Design the clamp that holds a gripper's stem upright on a flat seat. One sits at each end of the stem, so 600 a year.

Take the seat face and the stem's axis as datum. The stem is 14.97 mm across its chrome (14.94 mm bare) and runs 2 mm past the seat face into a recess 18 mm wide and 2 mm deep. It has a 90° conical dimple, 4.6 mm at the mouth, 5 mm above the seat. The seat offers four M4 threads, 6 mm deep, on a 32 mm circle, and a 3.02 mm pin hole 12 mm from the axis, midway between two threads. Looking down on the seat, the dimple lies 90° clockwise from the pin.

M6 screws with 10 mm heads stand round one seat on a 50 mm circle, and must come out straight past the clamp. The seats are 84 mm apart.

Bending reaches 8.0 N m at the seat. The stem is taken out often with hand keys, and must return to the same height and angle.

Friction alone would hold the stem but would not bring it back to the same place. I therefore use two screws: an M5 set screw in the base, 5 mm up, that finds the dimple, and an M4 pinch screw that closes the jaws.

The body is turned and bored from 6061-T6 bar, with the jaws milled afterwards. The foot is 39.5 mm across, which passes the M6 heads by 0.25 mm. Above its 10 mm thickness stands a 31 mm square block, 20 mm high overall. A 1.6 mm slit parts the jaws, and a 1.2 mm relief cut frees them from the foot, so closing them does not bend the seat.

Four corner notches go down to 4 mm above the seat, so that M4 x 10 screws use the full 6 mm of thread. The scallops above them are 11 mm wide. The 17.97 mm pilot centres the clamp, and a 3 mm pin pressed into the underside sets its angle.

The model, in CadQuery:

```python
"""Stem clamp."""

import math
import cadquery as cq

clear_hole = {2: 2.4, 3: 3.4, 4: 4.5, 5: 5.5, 6: 6.6}
pin_d = 3
dowel_grip = 0.03
ream_stock = 0.2
set_d = 5
drill_point = 140
edge_break = 0.4
stem_d = 15
stem_chamfer = 0.5
set_z = 5
clamp_d, clamp_base, clamp_h, clamp_block = 39.5, 10, 20, 31
clamp_pcd, clamp_seat, clamp_notch, clamp_scallop = 32, 4, 8, 11
slit_w, relief_w = 1.6, 1.2
pilot_d = 18
pilot_h = 1.8
pilot_play = 0.03
pin_y = 12
pin_depth = 4.5
pinch_y, pinch_z, pinch_seat, pinch_spot = -11, 15.6, 5.5, 7.4


def reamed_hole(d, depth):
    """A blind dowel hole below z = 0, with its lead-in."""
    drill_r = round(d - ream_stock, 1) / 2
    tip = drill_r / math.tan(math.radians(drill_point / 2))
    return (
        cq.Workplane("XZ")
        .polyline([
            (0, 0),
            (d / 2 + edge_break, 0),
            (d / 2, -edge_break),
            (d / 2, -depth),
            (drill_r, -depth),
            (drill_r, -depth - 1),
            (0, -depth - 1 - tip),
        ])
        .close()
        .revolve(360, (0, 0), (0, 1))
    )


clamp = (
    cq.Workplane("XY")
    .circle((pilot_d - pilot_play) / 2)
    .extrude(-pilot_h)
    .faces("<Z")
    .edges()
    .chamfer(edge_break)
)
clamp = clamp.union(cq.Workplane("XY").circle(clamp_d / 2).extrude(clamp_base))
clamp = clamp.union(
    cq.Workplane("XY", origin=(0, 0, clamp_base))
    .rect(clamp_block, clamp_block)
    .extrude(clamp_h - clamp_base)
)

for width, floor in ((clamp_scallop, clamp_base), (clamp_notch, clamp_seat)):
    clamp = clamp.cut(
        cq.Workplane("XY", origin=(0, 0, floor))
        .polarArray(clamp_pcd / 2 + clamp_scallop / 2, 45, 360, 4)
        .slot2D(clamp_scallop + width, width)
        .extrude(clamp_h)
    )
clamp = clamp.cut(
    cq.Workplane("XY")
    .polarArray(clamp_pcd / 2, 45, 360, 4)
    .circle(clear_hole[4] / 2)
    .extrude(clamp_seat)
)

clamp = clamp.cut(cq.Workplane("XY").circle(stem_d / 2).extrude(clamp_h, both=True))
clamp = clamp.faces(">Z").edges(cq.selectors.RadiusNthSelector(-1)).chamfer(stem_chamfer)

# the relief frees both jaws from the base, the slit parts them
jaws = cq.Workplane("XY", origin=(0, -clamp_d / 2, clamp_base))
clamp = clamp.cut(jaws.box(clamp_d, clamp_d, relief_w, centered=(True, True, False)))
clamp = clamp.cut(jaws.box(slit_w, clamp_d, clamp_h, centered=(True, True, False)))

for d, x in ((4, -clamp_d / 4), (clear_hole[4], 0), (pinch_spot, pinch_seat)):
    clamp = clamp.cut(
        cq.Workplane("YZ", origin=(x, pinch_y, pinch_z)).circle(d / 2).extrude(clamp_d / 2)
    )
clamp = clamp.cut(cq.Workplane("YZ", origin=(0, 0, set_z)).circle(set_d / 2).extrude(clamp_d))
clamp = clamp.cut(
    reamed_hole(pin_d - dowel_grip, pin_depth)
    .rotate((0, 0, 0), (1, 0, 0), 180)
    .translate((0, pin_y, 0))
)

result = clamp
```
